This plate closes the top of a chiller's condenser, holds its tubes in the air duct and carries a magnetic catch for the front grille. Warm air from above must not get back to the grille.

Axes: x from the duct's middle, y back from the cabinet's front, z up from the top fin, all in mm.

- 18 copper tubes, expanded to 7.94, at 25 pitch: x -56.25 to 68.75 at y 32.85 and 76.15; x -68.75 to 56.25 at y 54.5. Their brazed ends are at z 11.8.
- Duct walls at x ±80, with 4.1 holes at y 43 and 88, z 11. Fan wall at y 99.8.
- Grille's inner face at y 1.9, its side lips at x ±78.1 to ±80, back to y 12; it pulls straight forward.
- Catch, standing on the plate: M3 slots at x ±15, y 8.8; pull 15 N forward.
- A panel's apron hangs down to z 2.7 at y 19 to 20.

Tubes and fins weigh 1.3 kg, shared with a lower plate. 1,000 a year.

One steel sheet, 1.2 mm thick, does all three jobs. It is punched and folded, and mild steel also lets collars be drawn round the tube holes.

Each of the 18 holes is 7.9 mm, so the expanded tube grips by 0.04 mm. The collar rises 2 mm above the sheet and lengthens the grip from 1.2 to 3.2 mm. It still ends 8.6 mm below the tubes' ends, where the braze goes in.

The sides turn up 18 mm against the duct walls and carry the four rivet holes at 11 mm. Turned down, they would run into the fins.

At the back the sheet reaches the fan wall, so air cannot slip past the fins. At the front a tongue runs on to 1.1 mm behind the grille and shuts off the warm air above. It passes 1.5 mm under the apron. Two 3 mm holes in it take the catch's studs, which pass the grille's 15 N into the sheet mainly along its plane.

CAD program (FreeCAD, mm):

```python
"""Upper end plate. Here z runs up from the floor under the cabinet, which puts the top fin at z 285.2."""

import math
import FreeCAD as App
import Part
from FreeCAD import Vector

SIDES = (-1, 1)
T, FRAME_T = 1.21, 1.9  # 18 and 14 gauge
PANEL_W = 160
RIVET_HOLE = 4.1
CATCH_HOLES = [(-15, 6.9), (15, 6.9)]
FIN_T = 0.2
FIN_SPAN = 246
FIN_D = 65
FIN_Y = 54.5
FIN_Z = 39
FIN_HOLE = 7.9
FIN_TOP = FIN_Z + FIN_SPAN + FIN_T
PLATE_COLLAR = 2  # drawn out of the end plates round each tube
TUBE_PITCH = 25
TUBES = [((k - 2.25) * TUBE_PITCH * (-1) ** row, FIN_Y + (1 - row) * TUBE_PITCH * math.sin(math.radians(60))) for row in range(3) for k in range(6)]
FAN_Y = 101
X = Vector(1, 0, 0)
Z = Vector(0, 0, 1)

CATCH_STUDS = [Vector(x, FRAME_T + y, FIN_TOP) for x, y in CATCH_HOLES]
PLATE_RIVETS = [Vector(s * (PANEL_W / 2 + T), y, FIN_TOP + 11) for s in SIDES for y in (43, 88)]


def block(x, y, z):
    """A box between two limits on each axis; a single number is a width about zero."""
    limits = [v if isinstance(v, tuple) else (-v / 2, v / 2) for v in (x, y, z)]
    return Part.makeBox(*[b - a for a, b in limits], Vector(*[a for a, b in limits]))


def holes(d, places, axis=Z, reach=7):
    return [Part.makeCylinder(d / 2, 2 * reach, p - axis * reach, axis) for p in places]


def flange(corner, out, up, width, height, t=T):
    """A square bend and its leg. The sheet runs along `out` to `corner`, the middle of the outside edge, and turns to `up`."""
    outer = 2 * t
    inner = outer - t
    across = out.cross(up) * width
    start = corner - across * 0.5

    def at(x, y):
        return start + out * x + up * y

    def on_bend(r):
        c = r * math.cos(math.radians(45))
        return at(c - outer, outer - c)

    profile = Part.Wire([
        Part.Arc(at(-outer, 0), on_bend(outer), at(0, outer)).toShape(),
        Part.makeLine(at(0, outer), at(0, height)),
        Part.makeLine(at(0, height), at(-t, height)),
        Part.makeLine(at(-t, height), at(-t, outer)),
        Part.Arc(at(-t, outer), on_bend(inner), at(-outer, t)).toShape(),
        Part.makeLine(at(-outer, t), at(-outer, 0)),
    ])
    return Part.Face(profile).extrude(across)


def end_plate(z):
    """A tube sheet that lies against the fins at height z; its sides turn away from them."""
    front, rear = FIN_Y - FIN_D / 2, FAN_Y - T
    plate = block(PANEL_W - 4 * T, (front, rear), (z, z + T))
    flanges = [flange(Vector(s * PANEL_W / 2, (front + rear) / 2, z), X * s, Z, rear - front - 4, 18) for s in SIDES]
    tubes = [Vector(x, y, z) for x, y in TUBES]
    collars = [Part.makeCylinder((FIN_HOLE + T) / 2, T + PLATE_COLLAR, p) for p in tubes]
    plate = plate.multiFuse(flanges + collars).removeSplitter()
    return plate.cut(holes(FIN_HOLE, tubes) + holes(RIVET_HOLE, PLATE_RIVETS, X))


sheet = end_plate(FIN_TOP)
shutter = block(PANEL_W - 4 * T, (3, FIN_Y - FIN_D / 2), (FIN_TOP, FIN_TOP + T))  # shuts warm air off from the grille
sheet = sheet.fuse(shutter).removeSplitter()
sheet = sheet.cut(holes(3, CATCH_STUDS))

result = sheet
Part.show(result)
```
